First reduction in a solar toy that has 0.07 mN m to start on. Distances are along and from a 2 mm steel shaft, on which this gear runs free; zero is the toy's middle plane, minus is to the right.
- Motor pinion: 7 teeth, module 0.4, 20°, shift 0.4, tip radius 1.88. Its axis crosses the shaft's at a right angle, at -2.8; its teeth lie 4.2 to 8.2 mm from the shaft. Up to 10,000 rpm.
- Driven wheel: 42 teeth, module 0.4, shift 0.1, tip radius 8.86, on a parallel axis 10.6 mm away, from -3 to -1.9.
- Reduce the motor's speed by about 5.
- Endwise room: from -6.23 to 0.35, between a fixed boss and a hub that turns more slowly. The hub has float of its own, 0.15 mm each way.
- A fixed boss stands 8.2 mm from the shaft.
- 50,000 a year; no lubrication.

The drive must turn a corner with almost no torque to lose. A crown gear does that, and unlike a bevel pair it doesn't mind how far the motor pinion is pushed onto its shaft. I mould it in acetal, which runs dry on steel.

36 face teeth give 36/7 = 5.1. They lie between radii of 6.9 and 7.75 mm, well within the pinion's length, and the 15.6 mm disc clears the neighbouring boss by 0.4 mm. The disc is 1.1 mm thick.

A pinion of 10 teeth rises from the same disc, with a shift of 0.4 against undercut. It reaches to -0.4 and so covers the driven wheel with room to spare. Around the 2.1 mm bore it keeps 0.6 mm of wall at the tooth roots.

Each end has a small thrust collar, so the gear rubs close to the shaft, where friction costs least torque. To the right it has 0.15 mm of float. To the left, that float would be too much: the motor pinion's tips clear the disc by only 0.1 mm, so they would rub on it 0.05 mm before a collar that ends at 0.2 met the hub, and the hub can itself give way by 0.15 mm. Under load the teeth push the gear to the right, away from this, but nothing else keeps it there. So the left collar ends at 0.45. With the hub as far left as it goes, at 0.5, that leaves 0.05 mm of float on that side and 0.2 mm in all. With the hub in its middle place, at 0.35, the gear sits at least 0.1 mm to the right of where it is drawn. With the gear against the fixed boss the collar ends at 0.3, so the hub keeps 0.2 mm to move in.

The part in FreeCAD (millimetres):

```python
"""Crown gear."""

from math import acos, cos, degrees, pi, radians, sin, tan

import FreeCAD as App
import Part
from FreeCAD import Vector

DRAFT = 0.7
SLOPE = tan(radians(DRAFT))
FINE_PLAY = 0.1
SNUG = 0.05
LEAD_IN = 0.3
SHAFT_D = 2
MOTOR_Y = -2.8
PRESSURE_ANGLE, BACKLASH = 20, 0.04
MOTOR_PINION = (0.4, 7, 0.4, 1.88, 1.06)
CROWN_TEETH, CROWN_RADII = 36, (6.9, 7.75)
CROWN_PINION = (0.4, 10, 0.4, 2.54, 1.66)
HUB_D, WEB = 4.6, 1.1
CROWN_ROOT = MOTOR_Y - MOTOR_PINION[3] - 0.1
CROWN_BACK, CROWN_PINION_END, CROWN_END = CROWN_ROOT - WEB - 0.2, -0.4, 0.45  # the left collar meets its hub before the motor pinion's tips can rub on the disc


def polar(radius, angle, level):
    return Vector(radius * cos(radians(angle)), radius * sin(radians(angle)), level)


def turned(steps):
    """A round feature from its (diameter, level) steps."""
    points = [Vector(0, 0, steps[0][1]), *[Vector(d / 2, 0, level) for d, level in steps], Vector(0, 0, steps[-1][1])]
    section = Part.Face(Part.makePolygon(points + points[:1]))
    return section.revolve(Vector(0, 0, 0), Vector(0, 0, 1), 360)


def boss(d, root, end):
    """A drafted post, d across at its end."""
    height = abs(end - root)
    return Part.makeCone(d / 2 + SLOPE * height, d / 2, height, Vector(0, 0, root), Vector(0, 0, end - root))


def bore(d, start, end):
    """A through hole with a lead-in at each end."""
    return turned([(d + LEAD_IN, start), (d, start + LEAD_IN), (d, end - LEAD_IN), (d + LEAD_IN, end)])


def tooth_angle(gear, radius):
    """Half the angle that an involute tooth fills at this radius."""
    module, teeth, shift, *_ = gear
    pitch, alpha = module * teeth / 2, radians(PRESSURE_ANGLE)
    beta = acos(min(pitch * cos(alpha) / radius, 1))
    return (module * (pi / 2 + 2 * shift * tan(alpha)) - BACKLASH) / (2 * pitch) + tan(alpha) - alpha - tan(beta) + beta


def toothed(gear, level):
    """The outline of a spur gear, with a tooth on +X."""
    module, teeth, _, tip, root = gear
    foot = max(module * teeth / 2 * cos(radians(PRESSURE_ANGLE)), root)
    flank = [(r, degrees(tooth_angle(gear, r))) for r in (root, foot, (foot + tip) / 2, tip)]
    edges = []
    for k in range(teeth):
        rise, fall, following = ([polar(r, 360 * n / teeth + way * a, level) for r, a in flank] for n, way in ((k, -1), (k, 1), (k + 1, -1)))
        if foot > root:
            edges.append(Part.LineSegment(rise[0], rise[1]).toShape())
        edges.append(Part.Arc(rise[1], rise[2], rise[3]).toShape())
        edges.append(Part.LineSegment(rise[3], fall[3]).toShape())
        edges.append(Part.Arc(fall[3], fall[2], fall[1]).toShape())
        if foot > root:
            edges.append(Part.LineSegment(fall[1], fall[0]).toShape())
        edges.append(Part.LineSegment(fall[0], following[0]).toShape())
    return Part.Face(Part.Wire(edges))


def spur(gear, start, end):
    return toothed(gear, start).extrude(Vector(0, 0, end - start))


def collar(pinion, start, end):
    """A thrust collar on a pinion's end, just within its roots."""
    return boss(2 * pinion[4] - SNUG, start, end)


def face_teeth(pinion, teeth, radii, root):
    """Crown teeth on the level root, shaped at each radius to roll on this pinion."""
    module, count, shift, tip, _ = pinion
    axis, sections = root + tip + module / 4, []
    for radius in radii:
        rolling = radius * count / teeth
        lean = tan(acos(module * count / 2 * cos(radians(PRESSURE_ANGLE)) / rolling))
        half = pi * radius / teeth - rolling * tooth_angle(pinion, rolling) - module / 8
        flank = [(half + (depth - rolling) * lean, axis - depth) for depth in (axis - root, module * (count / 2 + shift - 0.85))]
        points = [Vector(radius, y, z) for y, z in flank] + [Vector(radius, -y, z) for y, z in flank[::-1]]
        sections.append(Part.makePolygon(points + points[:1]))
    tooth = Part.makeLoft(sections, True, True)
    return [tooth.rotated(Vector(0, 0, 0), Vector(0, 0, 1), 360 * k / teeth) for k in range(teeth)]


part = boss(2 * CROWN_RADII[1] + 0.1, CROWN_ROOT, CROWN_ROOT - WEB)
part = part.fuse(boss(HUB_D, CROWN_ROOT - WEB, CROWN_BACK))
part = part.multiFuse(face_teeth(MOTOR_PINION, CROWN_TEETH, CROWN_RADII, CROWN_ROOT))
part = part.fuse(spur(CROWN_PINION, CROWN_ROOT, CROWN_PINION_END))
part = part.fuse(collar(CROWN_PINION, CROWN_PINION_END, CROWN_END)).removeSplitter()
part = part.cut(bore(SHAFT_D + FINE_PLAY, CROWN_BACK, CROWN_END))

result = part
Part.show(result)
```
